Drives the main gear of a small unmanned helicopter from an upright countershaft.

- Main gear: acetal, 72 teeth, module 2, 20° pressure angle, 25 mm wide. Shaft centres are 90 mm apart, and the pinion turns four times as fast as the gear.
- Shaft: 12 mm, ground, with a 4 mm cross hole.
- Datum: the top face of the lower bearing, whose inner ring is 17 mm across. The cross hole is 6.5 mm above it, the gear runs from 12 to 37 mm, and a pulley hub sits at 38 mm.
- Torque: 6.8 N m rated, 10.5 N m peak, at 5,200 rpm.
- Open to dust and spray, greased by hand.
- One per machine, 200 a year.

A 4:1 ratio against 72 teeth means 18 teeth, just enough to hob at 20° without undercut. The pitch radius is 18 mm, so the peak tooth force is 10.5 / 0.018 = 583 N. That is light for steel. Wear decides the material: grit bedded in the acetal would lap a soft pinion. I use 16MnCr5, turned, hobbed and case-hardened, with the bore ground last so that it runs true.

The teeth are 27 mm wide, 1 mm beyond the gear at each end, so small height errors cost no contact. They are cut 0.2 mm thin, because the acetal gear grows when warm.

Below the teeth is a plain 22 mm hub for the cross pin, which could not pass through the toothed part cleanly. The hub steps down to 16.8 mm at its foot and so rests on the bearing's inner ring alone.

The model, in build123d:

```python
"""Pinion. The lower bearing's top face lies at z = 311, flush with the top of the deck that holds it."""

import math
from functools import cache
from build123d import *

Y = Vector(0, 1, 0)
Z = Vector(0, 0, 1)


def polar(r, angle):
    return r * math.cos(math.radians(angle)), r * math.sin(math.radians(angle))


MODULE = 2
PINION_TEETH = 18
GEAR_W = 25
BACKLASH = 0.2
LOWER_DECK_Z = (295, 311)
GEAR_Z = 323
FEATURES = {}  # for each finished piece: its holes, its shape before them, and its turned profile


def done(p):
    """The finished piece of builder p."""
    FEATURES[p.part] = {"holes": getattr(p, "holes", []), "blank": getattr(p, "blank", p.part), "profile": getattr(p, "profile", None)}
    return p.part


def outline(points):
    """A sketch through corners (x, y) or (x, y, radius)."""
    with BuildSketch() as sketch:
        with BuildLine():
            Polyline(*[q[:2] for q in points], close=True)
        make_face()
        for q in points:
            if len(q) > 2:
                fillet(sketch.vertices().sort_by_distance((*q[:2], 0))[0], q[2])
    return sketch.sketch


def revolved(profile, plane=Plane.XY, mode=Mode.ADD):
    """Revolves (radius, z) points about the plane's normal."""
    revolve(plane.location * (Plane.XZ * outline(profile)), Axis(plane.origin, plane.z_dir), mode=mode)


def turned(p, profile):
    p.profile = profile
    revolved(profile)


def holes(p, kind, spots, way, d, depth, profile, **more):
    if not hasattr(p, "holes"):
        p.holes, p.blank = [], p.part
    tool = revolve(Plane.XZ * outline([(0, 0), *profile]), Axis.Z, mode=Mode.PRIVATE)
    with Locations([Plane(origin=spot, z_dir=way) for spot in spots]):
        add(tool, mode=Mode.SUBTRACT)
    p.holes += [{"kind": kind, "at": Vector(spot), "way": Vector(way).normalized(), "d": d, "depth": depth, **more} for spot in spots]


def drill(p, spots, way, d, depth):
    holes(p, "drill", spots, way, d, depth, [(d / 2, 0), (d / 2, depth), (0, depth + 0.3 * d)])


PINION_PIN_Z = 317.5


def involute_gear(teeth):
    """A 20 degree spur gear's section, with a tooth on +x."""
    r = MODULE * teeth / 2
    base, root, tip = r * math.cos(math.radians(20)), r - 1.25 * MODULE, r + MODULE
    involute = lambda at: math.tan(math.acos(base / at)) - math.acos(base / at)
    half = lambda at: math.degrees((math.pi * MODULE / 2 - BACKLASH) / (2 * r) + involute(r) - involute(max(at, base)))
    foot, edges = max(base, root), []
    for k in range(teeth):
        spot = lambda at, way, n=k: Vector(polar(at, n * 360 / teeth + way * half(at)))
        for way in (-1, 1):
            edges.append(Edge.make_three_point_arc(spot(foot, way), spot(r, way), spot(tip, way)))
            if foot > root:
                edges.append(Edge.make_line(spot(root, way), spot(foot, way)))
        edges += [Edge.make_line(spot(tip, -1), spot(tip, 1)), Edge.make_line(spot(root, 1), spot(root, -1, k + 1))]
    return Face(Wire(edges))


@cache
def make_pinion():
    z0, z1, tip = LOWER_DECK_Z[1], GEAR_Z + GEAR_W + 1, MODULE * (PINION_TEETH / 2 + 1)
    with BuildPart() as p:
        turned(p, [(6, z0), (8.4, z0), (8.4, z0 + 1), (11, z0 + 2), (11, GEAR_Z - 2), (12, GEAR_Z - 1), (tip, GEAR_Z - 1), (tip, z1), (6.4, z1), (6, z1 - 0.4)])
        drill(p, [(0, 11, PINION_PIN_Z)], -Y, 4.05, 22)
        extrude(Pos(0, 0, z0 - 1) * involute_gear(PINION_TEETH), z1 - z0 + 2, dir=Z, mode=Mode.INTERSECT)
    return done(p)


result = make_pinion()
```
